Copper relaxes when it is hot, so a separate spring has to keep a copper contact leaf pressed on a fuse blade. All positions are in mm from the seat (z 0), the pole's middle (x 0) and the clip's mid-width (y 0).

- The leaf's back stands at x −8.9 from z 5.8 to 13.2, then leans 4° toward +x. From z 34 it curves back toward −x, and is at x −8.7 at z 43. It is 32 wide.
- The leaf's foot has its underside at z 1.8; the bend between foot and back has an outside radius of 4.
- M5 screws at x 0.5, y ±8 clamp this part up against that foot. A step at x 9 ends the space.
- The plastic seat at z 0 must carry none of the clamping force.
- An inserted blade pushes the leaf 1.4 toward −x at z 36.
- Aim for 200 N or more on the blade, up to 120 °C.
- Quantity: 120,000 a year.

Steel holds its force at 120 °C where copper would not. The part is C45 strip, 1.3 mm thick and 28 mm wide, stamped and bent soft, then hardened and blackened.

It is an L: a foot under the leaf's foot, with two 5.5 mm holes, and an upright to z 43. With no blade in, the upright's top clears the leaf's curve by 0.2 mm; whether it stays clear with a blade in is to be tested. The foot's underside is at z 0.5, clear of the plastic. The inside bend radius is 3.5 mm, tighter than the leaf's 4 mm, so the spring seats on the flats and not on the bend.

A dimple at z 29, 1 mm high with a 2.6 mm flat, puts the force at one place at mid-width. The leaf can then settle flat on a blade that is slightly out of line. The dimple is shallower than the strip is thick, so that the strip does not tear. Before hardening, the spring is bent to 87° between foot and upright, and the program draws it so. A fixture presses it back to 90° against the leaf while the screws are driven, which preloads it. Made at 90°, it would press with only about 100 N, half the aim. With the preload, the estimated force is 230 N, but 160 N at the tolerance limits, short of the aim; both are to be tested.

The part in build123d (millimetres):

```python
"""Clip spring as it is made, with 87 degrees between foot and upright; it sits at 90."""

from build123d import *

PLATE_T = 6
LEDGE_W = 4.9
KEEL_X = 19
FIX_SPACING = 16
FIX_HOLE = 5.5
JAW_T = 1
SPRING_T, SPRING_W, SPRING_H, SPRING_CORNER_R = 1.3, 28, 43, 1.5
SPRING_R = 3.5
PRELOAD = 3  # degrees that the spring is bent further than it sits
DIMPLE_Z, DIMPLE_D, DIMPLE_H, DIMPLE_R = 29, 3, 1, 0.5
CLIP_X, FOOT_X, FOOT_GAP = 0.5, 8.5, 0.5  # clip screws, end of the feet, and their clearance from seat and step
FOOT_Z = FOOT_GAP + SPRING_T
REBATE_Z = FOOT_Z + JAW_T
PLATE_FACE = -PLATE_T / 2
JAW_X = PLATE_FACE - LEDGE_W
SPRING_X = JAW_X - JAW_T
CLIP_AT, FIX_AT = [[(x, -FIX_SPACING / 2), (x, FIX_SPACING / 2)] for x in (CLIP_X, KEEL_X)]
ABOVE = (Align.CENTER, Align.CENTER, Align.MIN)


def blank_corners(strip):
    """The four corners of a bent strip: the short edges of its two end faces."""
    return [edge for axis in (Axis.X, Axis.Z) for edge in strip.faces().sort_by(axis)[-1].edges().sort_by(SortBy.LENGTH)[:2]]


with BuildPart() as spring:
    with BuildSketch(Plane.XZ):
        with BuildLine():
            knee = Vector(SPRING_X, FOOT_Z)
            tip = knee + Vector(0, SPRING_H - FOOT_Z).rotate(Axis.Z, -PRELOAD)
            FilletPolyline((FOOT_X, FOOT_Z), knee, tip, radius=SPRING_R)
            offset(amount=SPRING_T, side=Side.LEFT)
        make_face()
    extrude(amount=SPRING_W / 2, both=True)
    fillet(blank_corners(spring), SPRING_CORNER_R)
    upright = Location((SPRING_X, 0, FOOT_Z), (0, PRELOAD, 0))  # leans over the foot
    for x, mode in ((0, Mode.ADD), (-SPRING_T, Mode.SUBTRACT)):
        with Locations(upright * Location((x, 0, DIMPLE_Z - FOOT_Z), (0, 90, 0))):
            Cone(DIMPLE_D / 2 + DIMPLE_H, DIMPLE_D / 2, DIMPLE_H, align=ABOVE, mode=mode)
        fillet(spring.edges(Select.LAST).filter_by(GeomType.CIRCLE), DIMPLE_R)
    with Locations(*CLIP_AT):
        Hole(FIX_HOLE / 2, REBATE_Z)

result = spring.part
```
